In the middle of a lifting vehicle a large gear turns round a fixed hollow post, and cameras look up and down through it. Design the post. Heights are from the top of the 10 mm steel floor plate it stands on.

1. Floor plate: 126 mm hole on the axis, which must stay clear all the way up. Four M8 threads on a 182 mm circle at 45°, 135° and so on, and two 8 mm dowels at ±91 mm on x.
2. Ball bearing 150 x 190 x 20 mm, its inner ring glued on, seated at 98 mm.
3. A camera plate is screwed on top with four M5 on a 138 mm circle at 45°, 135° and so on, flush with the bearing's upper side.
4. The gear pushes sideways with up to 2 kN. Its centre must hold true to neighbours set by dowels in the same floor.
5. Free space round the foot: 320 mm diameter.
6. 50 a year.

Everything here is round and must share one axis, so the post is turned, with bearing seat, shoulder and foot cut true to each other. The load is light: 2 kN at 108 mm bends a 160/126 mm tube with under 1 MPa. Aluminium 6061 is enough and quick to cut.

The bore is 126 mm throughout. The body is 160 mm, which leaves a 5 mm shoulder under the bearing's inner ring. Above it the seat is 149.97 mm, the small play that the glue needs, and ends flush with the ring at 118 mm.

At the top the wall is 12 mm thick, just enough for M5 threads in its middle, 10 mm deep.

The foot is 200 mm across and 10 mm thick. Four M8 screws hold it, but the two dowels place it, because clearance holes would let the gear's centre wander.

CAD program (build123d, mm):

```python
"""Camera column. z = 0 is the ground, 35 mm below the top of the floor plate."""

import math
from build123d import *

def polar(radius, angle, centre=(0, 0)):
    return centre[0] + radius * math.cos(math.radians(angle)), centre[1] + radius * math.sin(math.radians(angle))


def circle_of(d, count, first=None, centre=(0, 0)):
    """A bolt circle; it begins half a step from the first axis unless told otherwise."""
    return [polar(d / 2, (180 / count if first is None else first) + 360 * k / count, centre) for k in range(count)]


def corners(u, v, centre=(0, 0)):
    """Places at plus and minus u and v; two of them if one is 0."""
    return [(centre[0] + a, centre[1] + b) for a in sorted({-u, u}) for b in sorted({-v, v})]


PITCH = {3: 0.5, 4: 0.7, 5: 0.8, 6: 1, 8: 1.25, 10: 1.5, 12: 1.75, 16: 2, 20: 2.5}
CLEAR = {3: 3.4, 4: 4.5, 5: 5.5, 6: 6.6, 8: 9, 10: 11, 12: 13.5, 16: 17.5, 20: 22}
BEARINGS = {"6002": (15, 32, 9), "6202": (15, 35, 11), "3202": (15, 35, 16), "61702": (15, 21, 4), "4204": (20, 47, 18), "6005": (25, 47, 12),
            "6006": (30, 55, 13), "3206": (30, 62, 24), "61909": (45, 68, 12), "61830": (150, 190, 20)}
F7 = 0.03
LEAD_IN = 0.5
DOWEL_D = 8
MIDDLE = [(0, 0)]
FLOOR_Z = 35
GEAR_Z = (133, 158)
COLUMN_BORE = 126
COLUMN_FLANGE = (200, 10)
COLUMN_SCREWS = circle_of(182, 4)
BRIDGE_SCREWS = circle_of(138, 4)
COLUMN_TOP = GEAR_Z[0] + BEARINGS["61830"][2]
COLUMN_DOWELS = corners(91, 0)


def spot(axis, u, v, w):
    return Vector({"X": (w, u, v), "Y": (u, w, v), "Z": (u, v, w)}[axis])


def station(axis, w):
    return {"X": Plane.YZ.offset(w), "Y": Plane.XZ.offset(-w), "Z": Plane.XY.offset(w)}[axis]


def boss(d, w0, w1, at=MIDDLE, axis="Z", mode=Mode.ADD):
    with BuildSketch(station(axis, w0)) as rounds:
        with Locations(*at):
            Circle(d / 2)
    extrude(rounds.sketch, w1 - w0, dir=spot(axis, 0, 0, 1), mode=mode)


def hole(d, w0, w1, at=MIDDLE, axis="Z"):
    boss(d, w0, w1, at, axis, Mode.SUBTRACT)


def tap(m, mouth, end, at=MIDDLE, axis="Z"):
    """Blind threads; the core hole runs three pitches further."""
    hole(m, mouth, end, at, axis)
    hole(round(m - PITCH[m], 2), end, end + math.copysign(3 * PITCH[m], end - mouth), at, axis)


def spun(profile, at=(0, 0), axis="Z", mode=Mode.ADD, blend=0):
    """A profile of (radius, w) revolved; blend rounds its gentle corners."""
    along = spot(axis, 0, 0, 1)
    across = spot(axis, 0, 1, 0) if axis == "X" else spot(axis, 1, 0, 0)
    with BuildSketch(Plane(spot(axis, *at, 0), across, across.cross(along))) as half:
        Polygon(*profile, align=None)
        for a, b, c in zip(profile, profile[1:], profile[2:]) if blend else ():
            before, after = Vector(b) - Vector(a), Vector(c) - Vector(b)
            turn = before.get_angle(after)
            if 0.5 < turn < 75 and a[0] and c[0]:
                radius = min(blend, 0.4 * min(before.length, after.length)) / math.tan(math.radians(turn / 2))
                fillet(half.vertices().sort_by_distance((*b, 0))[0], radius)
    revolve(half.sketch.faces(), Axis(spot(axis, *at, 0), along), mode=mode)


def stepped(start, *steps):
    """The line of a stepped shaft or bore: each step is (diameter, where it ends)."""
    ends = [start, *(end for _, end in steps)]
    return [(d / 2, w) for (d, end), begin in zip(steps, ends) for w in (begin, end)]


def turned(outside, inside=None, lead_in=LEAD_IN):
    """A turned body along Z, with a chamfer on each square outer corner."""
    line = outside + (inside or [(0, outside[0][1]), (0, outside[-1][1])])[::-1]
    profile = []
    for a, b, c in zip(line[-1:] + line, line, line[1:] + line[:1]):
        before, after = Vector(b) - Vector(a), Vector(c) - Vector(b)
        if b[0] and before.normalized().cross(after.normalized()).Z > 0.99 and min(before.length, after.length) > 2.5 * lead_in:
            profile += [tuple(Vector(b) - before.normalized() * lead_in)[:2], tuple(Vector(b) + after.normalized() * lead_in)[:2]]
        else:
            profile.append(b)
    spun(profile)


with BuildPart() as column:
    turned(stepped(FLOOR_Z, (COLUMN_FLANGE[0], FLOOR_Z + COLUMN_FLANGE[1]), (160, GEAR_Z[0]), (BEARINGS["61830"][0] - F7, COLUMN_TOP)), stepped(FLOOR_Z, (COLUMN_BORE, COLUMN_TOP)))
    hole(CLEAR[8], FLOOR_Z, FLOOR_Z + COLUMN_FLANGE[1], COLUMN_SCREWS)
    hole(DOWEL_D, FLOOR_Z, FLOOR_Z + COLUMN_FLANGE[1], COLUMN_DOWELS)
    tap(5, COLUMN_TOP, COLUMN_TOP - 10, BRIDGE_SCREWS)

result = column.part
```
